It closes the gear case of a floor robot's right wheel arm and carries the outer ends of its shafts. Datum: the arm's pivot on the case's inner face; x toward the axle, y toward the floor, z outward.

- Case rim at z 11.5; outline 14 mm radius at the pivot, 23.4 wide, 15.5 radius at the axle, x 53. Gears reach z 12.5, but the axle's gear is hollow, 20 mm across down to z 9.8; the wheel well's wall is at z 16.4.
- 2 mm gear pins at x 11, 24.25 and 37.5, ending at z 14.6; the last carries up to 32 N.
- Axle bush, 6 mm outside, z 10.5 to 14.5.
- A 4 mm pivot pin, z 11.5 to 21.5.
- Screw posts at (56, 16.4), (30, -13), (-13, -7.5), for 2.2 mm screws with heads 4.2 mm across and 1.8 high.
- A spring pulls up to 8.5 N at (-5.2, -18.3), z 12.7.

One per robot, 100,000 a year.

An ABS moulding can hold every seat in one piece, so the shafts line up by the mould and not by fitting. The cover is a shell 4 mm deep with 1.6 mm walls, ending at z 15.5.

Each gear pin enters a blind hole with a 0.5 mm lead-in, so the cover finds all three as it goes on. About 1.25 mm of pin bears between the lead-in and the pin's own chamfer; if one end took the whole 32 N, that would be 32 / (2 x 1.25) = 13 MPa. The bush has a press seat with a closed end, which keeps grease in. The pivot pin's boss runs on to z 16.2, for 4.7 mm of grip and 0.2 mm to the well's wall. The spring's eye is a 2.4 mm lug centred on the line of pull, and the screw heads sink into counterbores.

The part in FreeCAD (millimetres):

```python
"""Right gear cover."""

import math
import FreeCAD as App
import Part
from FreeCAD import Vector

DRAFT = 1  # degrees: walls that show
PRESS = 0.03
MODULE = 0.5
PINION_T, CLUSTERS, OUTPUT_T = 12, [(32, 17), (36, 16), (37, 12)], 50  # teeth
MESHES = list(zip([PINION_T, *(small for _, small in CLUSTERS)], [*(large for large, _ in CLUSTERS), OUTPUT_T]))
FIRST, SECOND, THIRD, LAST = (MODULE * sum(pair) / 2 for pair in MESHES)
GEAR_Z = 3.5
GEAR_L = 9
PIN_D = 2
CASE_T, SPLIT_Z, CASE_H = 1.6, 11.5, 15.5
PIN_Z, PIN_L = 0.6, 14  # the gear pins stand between two blind holes
ARM_GEARS = (FIRST, FIRST + SECOND, FIRST + SECOND + THIRD)
ARM_L = ARM_GEARS[-1] + LAST
ARM_W = 23.4
PIVOT_R = 14
END_R = 15.5
ARM_BOSSES = [(ARM_L + 3, 16.4), (30, -13), (-13, -7.5)]
LUG_R = 19
LUG_ANGLE = -106
AXLE_Z = (-13, 8.8, 14.2)
WEB_Z = AXLE_Z[1] + 1  # face of the axle gear, whose lip stops on the axle's step


def tan(degrees):
    return math.tan(math.radians(degrees))


def polar(r, degrees):
    return r * math.cos(math.radians(degrees)), r * math.sin(math.radians(degrees))


def post(d, z0, z1, at, angle, seam=0):
    """A round post or hole of diameter d at z0 that widens toward z1 by the draft angle.

    The seam of its wall faces the direction seam, in degrees."""
    height = abs(z1 - z0)
    cone = Part.makeCone(d / 2, d / 2 + height * tan(angle), height, Vector(*at, z0), Vector(0, 0, z1 - z0))
    return cone.rotated(Vector(*at, 0), Vector(0, 0, 1), seam)


def bore(d, z0, z1, at=(0, 0)):
    return Part.makeCylinder(d / 2, abs(z1 - z0), Vector(*at, min(z0, z1)))


def lead_in(d, mouth, inward, at, size):
    """The chamfer at the mouth of a bore that runs up (1) or down (-1) from there."""
    return post(d, mouth + inward * size, mouth, at, 45)


def bush_seat(d, mouth, bottom, at):
    """A press seat with a long lead-in."""
    grip = bottom + math.copysign(2.8, mouth - bottom)
    return [bore(d - PRESS, bottom, grip, at), post(d - PRESS, grip, mouth, at, 2)]


def arm_body(inset, z0, z1, angle):
    """The arm from the pivot (origin) to the axle."""
    y0 = ARM_W / 2 - inset
    y1 = y0 - (z1 - z0) * tan(angle)
    section = Part.makePolygon([Vector(0, -y0, z0), Vector(0, y0, z0), Vector(0, y1, z1), Vector(0, -y1, z1), Vector(0, -y0, z0)])
    beam = Part.Face(section).extrude(Vector(ARM_L, 0, 0))
    # the seams of the round ends lie inside the beam
    ends = [post(2 * (r - inset), z0, z1, (x, 0), -angle, seam) for x, r, seam in ((0, PIVOT_R, 0), (ARM_L, END_R, 180))]
    return beam.fuse(ends).removeSplitter()


def arm_boss(at):
    """A screw boss on the edge of the arm, with its seam toward the arm's centre line."""
    x, y = at
    seam = math.degrees(math.atan2(-y, min(max(x, 0), ARM_L) - x))
    return post(6, SPLIT_Z, CASE_H, at, -DRAFT, seam)


def spring_eye(width, z0, z1):
    """The lug beside the pivot, with a round end."""
    r0, w = PIVOT_R - 2, width / 2
    sides = Part.makePolygon([Vector(LUG_R, w, z0), Vector(r0, w, z0), Vector(r0, -w, z0), Vector(LUG_R, -w, z0)])
    end = Part.Arc(Vector(LUG_R, -w, z0), Vector(LUG_R + w, 0, z0), Vector(LUG_R, w, z0)).toShape()
    eye = Part.Face(Part.Wire([*sides.Edges, end])).extrude(Vector(0, 0, z1 - z0))
    return eye.rotated(Vector(0, 0, 0), Vector(0, 0, 1), LUG_ANGLE)


def pin_seat(at):
    """The blind hole in a gear cover that finds the end of a gear pin."""
    mouth = GEAR_Z + GEAR_L + 0.15
    return [bore(PIN_D + 0.04, mouth, PIN_Z + PIN_L + 0.2, at), lead_in(PIN_D + 0.04, mouth, 1, at, 0.5)]


def make_right_gear_cover():
    lug, inner = polar(LUG_R, LUG_ANGLE), CASE_H - CASE_T
    cover = arm_body(0, SPLIT_Z, CASE_H, DRAFT)
    top = max(cover.Faces, key=lambda f: f.CenterOfMass.z)
    cover = cover.makeFillet(0.8, top.Edges)

    bosses = [arm_boss(p) for p in ARM_BOSSES]
    eye = spring_eye(6, SPLIT_Z, inner)  # eye for the spring
    cover = cover.fuse([*bosses, eye]).removeSplitter()
    cover = cover.cut(arm_body(CASE_T, SPLIT_Z, inner, DRAFT))

    posts = [bore(5, GEAR_Z + GEAR_L + 0.15, inner, (x, 0)) for x in ARM_GEARS]
    posts += [
        post(9, WEB_Z + 0.3, inner, (ARM_L, 0), DRAFT),
        bore(7.4, SPLIT_Z, CASE_H + 0.7),
        bore(1.2, CASE_H, CASE_H + 0.25, (ARM_L, 0)),  # a pip over the axle
    ]
    cover = cover.fuse(posts).removeSplitter()

    holes = [hole for x in ARM_GEARS for hole in pin_seat((x, 0))]
    holes += bush_seat(6, WEB_Z + 0.3, CASE_H - 1, (ARM_L, 0))
    holes += [bore(4 - PRESS, 9, 18), bore(2, 9, 18, lug)]
    cover = cover.cut(holes)
    screws = [post(d, z, CASE_H, p, 1.5) for p in ARM_BOSSES for d, z in ((2.4, SPLIT_Z), (4.3, CASE_H - 1.8))]
    return cover.cut(screws).removeSplitter()


result = make_right_gear_cover()
Part.show(result)
```
